- Houses the spindle bearings at the front of a robot drill.
- Datum: front face of the bulkhead behind it, z forward.
- Bulkhead: 60 mm bore; four M5 screws on an 80 mm circle.
- Spindle: comes in from behind with two sealed bearings already on it, 47 mm outside, at z 29 to 41 and 69 to 81. Between them it is 30 mm thick.
- A 47 mm wave spring, 2 mm long when fitted, preloads the pair with 100 N from the front.
- Shaft seal: 40 mm outside, 7 mm long, at the front end. The chuck turns from z 93.
- To free the chuck, an 8 mm bar must reach a cross hole in the spindle at z 55. Otherwise that opening is shut.
- 150 N of thrust towards the motor; bits up to 2 kg; 750 rpm; wet drilling dust.
- 10 a year.

The bearings arrive on the spindle, so both must slide into one straight bore. It is 47.02 mm wide and runs from behind up to a shoulder at z 83. The wave spring rests on that shoulder. Behind the rear bearing a circlip groove takes the drilling thrust and the spring's 100 N.

Turning suits a round part with seats that must be in line. Bearing seats and rear pilot are cut in the same chucking. 6061 is strong enough for 150 N and light at the end of an arm.

A 4 mm long pilot enters the bulkhead, and an 8 mm flange, 90 mm across, takes the four M5 screws.

The seal sits in a 40 mm recess flush with the front end at z 92, 1 mm short of the chuck. The neck there is 53 mm across, which leaves a 3 mm wall over the bearing bore.

At z 55 the body is 68 mm across. Its 10.5 mm wall has room for an M10 × 1 thread and a sunk seat, so a sealed screw plug shuts the bar's hole.

CAD program (CadQuery, mm):

```python
"""Drill nose."""

import math
import cadquery as cq

SLIP = 0.02
NOSE_STEPS = [(45, 8), (32, 39), (34, 71), (26.5, 92)]  # radius, and where it ends
GEARMOTOR_PILOT_R = 30
GEARMOTOR_BOLT_R = 40
SPINDLE_BALL_R = (12.5, 23.5)
SPINDLE_BALL = 12
SPINDLE_BALLS = (29, 69)
NOSE_SEAL_R = 20
NOSE_SEAL = 7
NOSE_SPRING = 2
NOSE_CLIP, NOSE_CLIP_R = 1.75, 24.75  # DIN 472, 47 mm
LOCK_Z = 55
LOCK_PLUG, LOCK_PLUG_HEAD = (10, 8), (14, 3)  # a screw plug DIN 908 M10 x 1 shuts that hole


def chamfered(profile):
    """The corners of a profile; a third number chamfers that corner."""
    corners = []
    for before, here, after in zip(profile[-1:] + profile, profile, profile[1:] + profile):
        if len(here) == 2:
            corners.append(tuple(here))
            continue
        for other in (before, after):
            share = here[2] / math.dist(here[:2], other[:2])
            corners.append(tuple(h + (o - h) * share for h, o in zip(here[:2], other)))
    return corners


def turned(profile):
    """A revolved profile of (radius, z)."""
    return cq.Workplane("XZ").polyline(chamfered(profile)).close().revolve(360, (0, 0, 0), (0, 1, 0))


def nose_outside():
    (flange, a), (root, b), (swell, c), (neck, d) = NOSE_STEPS
    return [(flange, 0), (flange, a, 0.5), (root, a), (root, b - 2), (swell, b), (swell, c, 2), (neck, c), (neck, d, 0.5)]


NOSE_SEAT, NOSE_SHOULDER, NOSE_GROOVE = SPINDLE_BALL_R[1] + 0.01, SPINDLE_BALLS[1] + SPINDLE_BALL + NOSE_SPRING, SPINDLE_BALLS[0] - NOSE_CLIP - 0.1
NOSE_SEAL_Z = (NOSE_STEPS[-1][1] - NOSE_SEAL, NOSE_STEPS[-1][1])
DRILL_NOSE = [(SPINDLE_BALL_R[1] + 0.5, -4, 0.5), (GEARMOTOR_PILOT_R - SLIP, -4, 0.5), (GEARMOTOR_PILOT_R - SLIP, 0), *nose_outside(), (NOSE_SEAL_R, NOSE_SEAL_Z[1], 0.7),
              (NOSE_SEAL_R, NOSE_SEAL_Z[0]), (NOSE_SEAL_R - 2, NOSE_SEAL_Z[0]), (NOSE_SEAL_R - 2, NOSE_SHOULDER), (NOSE_SEAT, NOSE_SHOULDER), (NOSE_SEAT, SPINDLE_BALLS[0]),
              (NOSE_CLIP_R, SPINDLE_BALLS[0]), (NOSE_CLIP_R, NOSE_GROOVE), (NOSE_SEAT, NOSE_GROOVE), (NOSE_SEAT, NOSE_GROOVE - 4), (SPINDLE_BALL_R[1] + 0.5, NOSE_GROOVE - 6)]

# gearmotor screws
nose_screws = cq.Workplane("XY").polarArray(GEARMOTOR_BOLT_R, 45, 360, 4).circle(5.5 / 2).extrude(NOSE_STEPS[0][1])

# spindle lock, with a seat for the head of its plug
lock_side = cq.Workplane("YZ", origin=(-NOSE_STEPS[2][0], 0, LOCK_Z))
nose_lock = lock_side.circle(LOCK_PLUG[0] / 2).extrude(12)
lock_head = lock_side.workplane(offset=-0.2).circle((LOCK_PLUG_HEAD[0] + 1) / 2).extrude(LOCK_PLUG_HEAD[1] + 0.2)

result = turned(DRILL_NOSE).cut(nose_screws).cut(nose_lock).cut(lock_head)
```
